The thumb and little finger of a therapy glove are each moved by an air tube on their back: pressure curls them, vacuum opens them. This part is one step of that tube, from mount to mount.

Datum: middle of the rear mount, on the tube's axis; y forward.
- Mounts are 7 mm long, 21 mm apart, and hold an outside diameter of 12 mm.
- The step runs from y = -2 to y = 19, where the next one continues.
- Supply: +120 kPa and -75 kPa; the pump can reach -80.
- The cloth below holds back 19.4 mm under the axis.
- Bending wanted on a straight digit: 0.28 N m both ways.
- Bend: up to 50°.
- A neighbouring tube limits it to 22 mm across.
- Two years of daily sessions.
- 160,000 steps a year.

Opening has the weaker supply, so it sets the size: 0.28 / (0.0194 x 75,000) = 192 mm². Crests of 21 mm and roots of 11.5 mm give a mean radius of about 8 mm, so about 200 mm², and stay inside the 22 mm.

At 50° the axis grows by 0.87 x 19.4 = 17 mm, from 14 to 31 mm between mounts. Four folds have eight flanks of about 6 mm with their bends, some 47 mm of wall, so at the axis they mostly unfold. The folds are rounded at 0.9 mm to spread the strain. Their life still has to be tested.

Soft PVC is blown, since a 20.1 mm core would have to be pulled out through the 10.2 mm neck. The whole tube is blown in one, with no joint between steps. The wall thins as it is blown outward: 0.9 mm in the neck, 0.7 at the roots, 0.45 at the crests. The crests must stay round under vacuum, which needs testing on a bent tube.

The model, in build123d:

```python
"""Short bellows."""

import math
from functools import cache
from build123d import *

MOUNT_LENGTH = 7
GROUP_LENGTH = 14
RIBS = 4
SHORT = 5
PITCH = MOUNT_LENGTH + GROUP_LENGTH
CREST_D = 21
NECK_D, ROOT_D, FOLD_R = 12, 11.5, 0.9  # the radius is that of the wall's middle at each fold
NECK_WALL, ROOT_WALL, CREST_WALL, NECK_TAPER = 0.9, 0.7, 0.45, 1  # a blown wall thins as it grows; the crests keep a stretched group round under vacuum
NECK_LENGTH = 5.5
NECK_BORE, TUBE_END = NECK_D - 2 * NECK_WALL, NECK_LENGTH - MOUNT_LENGTH / 2  # the tube ends so far past the middle of its end mounts


def sin(angle):
    return math.sin(math.radians(angle))


def cos(angle):
    return math.cos(math.radians(angle))


def across_y(y):
    """The plane square to Y, with x and z as its axes; it faces -Y."""
    return Plane.XZ.offset(-y)


def bellows_line(side, count):
    """The outside (side = 1) or inside (-1) of a tube of so many rib groups, as edges in radius and y."""
    half = GROUP_LENGTH / RIBS / 2
    low, high = (ROOT_D - ROOT_WALL) / 2 + FOLD_R, (CREST_D - CREST_WALL) / 2 - FOLD_R
    root, crest = FOLD_R - side * ROOT_WALL / 2, FOLD_R + side * CREST_WALL / 2
    flank = math.degrees(math.atan2(high - low, half) + math.asin((root + crest) / math.hypot(high - low, half)))
    face, neck, edges = MOUNT_LENGTH / 2, (NECK_D if side > 0 else NECK_BORE) / 2, []
    for k in range(count + 1):
        rear, front = ([(neck, TUBE_END)] if k == end else [(neck, face - NECK_TAPER), (low - root, face)] for end in (0, count))
        edges += Wire.make_polygon([*[(r, k * PITCH - y) for r, y in reversed(rear)], *[(r, k * PITCH + y) for r, y in front]], close=False).edges()
    for y in (k * PITCH + face + (2 * rib + 1) * half for k in range(count) for rib in range(RIBS)):
        top = [(high + crest * cos(a), y + crest * sin(a)) for a in (-flank, 0, flank)]
        edges.append(Edge.make_three_point_arc(*top))
        for s in (-1, 1):
            foot = [(low - root * cos(a), y + s * (half - root * sin(a))) for a in (0, flank / 2, flank)]
            edges += [Edge.make_three_point_arc(*foot), Edge.make_line(foot[2], top[1 + s])]
    return edges


@cache
def whole_bellows(count):
    """A digit's air tube as it is blown, in one from the inlet end to the tip cap."""
    with BuildPart() as part:
        with BuildSketch():
            with BuildLine():
                add(bellows_line(1, count) + bellows_line(-1, count))
                for y in (-TUBE_END, count * PITCH + TUBE_END):
                    Line((NECK_BORE / 2, y), (NECK_D / 2, y))
            make_face()
        revolve(axis=Axis.Y)
    return part.part


count = SHORT
end = False

# So that it can curl, the one tube is drawn in lengths, one to a link. They are no separate mouldings, and have no joint between them
with BuildPart() as part:
    add(whole_bellows(count))
    split(bisect_by=across_y((count - 1 if end else 1) * PITCH - TUBE_END), keep=Keep.BOTTOM if end else Keep.TOP)

result = part.part
```
